Two small ball bearings carry a worm shaft in an aluminium block, and this part sets their preload from the front. The front bearing's outer ring, Ø9 outside, lies 7 mm inside the block's front face; the inner ring is Ø5.6 outside, with a shield between them. The hole leading to it is threaded M10 x 0.5 for 6 mm and then plain at Ø9.5. A 4 mm shaft turns through the middle at up to 1,200 rpm, and a motor coupling sits just in front, so nothing should stand out. The part takes 28 N of thrust on top of the preload, and the fitter must be able to move the ring by 0.02 mm. The stage sells 300 a year.

The fine thread does the setting. At 0.5 pitch, 15° of turn is 0.02 mm, which a fitter can judge by eye after the end play has gone. Locking compound then holds it.

The plug is 6.8 long, so it ends just inside the block's face. Only the first 4 mm are threaded. The nose is Ø8.8 and passes the plain part of the hole. Its end is relieved inside Ø7.4, so it pushes at the outer ring and can't rub on the inner one.

The hole is 4.6, which leaves 0.3 around the shaft. A dish 2.5 deep opens the front, and a slot 1.5 wide and 1 deep takes a forked driver that straddles the shaft.

It is turned from free-cutting steel, with thread and bearing face cut in one chucking so that the face pushes squarely. It is then blackened.

CAD program (CadQuery, mm):

```python
"""Worm plug. Bears on the front bearing's outer ring; it is turned in until the worm has no end play, then 15 degrees further for its nip, and locked with compound."""

import cadquery as cq

EDGE = 0.3  # edge breaks and lead-ins
PLUG_THREAD = 10
PLUG_L, PLUG_THREAD_L, PLUG_NOSE_D, PLUG_RELIEF_D, PLUG_HOLE_D = 6.8, 4, 8.8, 7.4, 4.6
PLUG_DISH_D, PLUG_DISH = 7.6, 2.5
PLUG_SLOT_W = 1.5
PLUG_SLOT = 1


def half_section(profile):
    """The half section of a round piece, from (diameter, z) corners."""
    return cq.Workplane("XZ").polyline([(d / 2, z) for d, z in profile]).close()


def plug_profile():
    return [(PLUG_DISH_D, 0), (PLUG_THREAD - 2 * EDGE, 0), (PLUG_THREAD, EDGE), (PLUG_THREAD, PLUG_THREAD_L), (PLUG_NOSE_D, PLUG_THREAD_L + 2 * EDGE), (PLUG_NOSE_D, PLUG_L),
            (PLUG_RELIEF_D, PLUG_L), (PLUG_RELIEF_D, PLUG_L - 0.5), (PLUG_HOLE_D, PLUG_L - 0.5), (PLUG_HOLE_D, PLUG_DISH), (PLUG_DISH_D, PLUG_DISH)]


plug = (
    half_section(plug_profile())
    .revolve(360, (0, 0), (0, 1))
    .cut(cq.Workplane("XY").box(2 * PLUG_THREAD, PLUG_SLOT_W, 2 * PLUG_SLOT))
)

result = plug
```
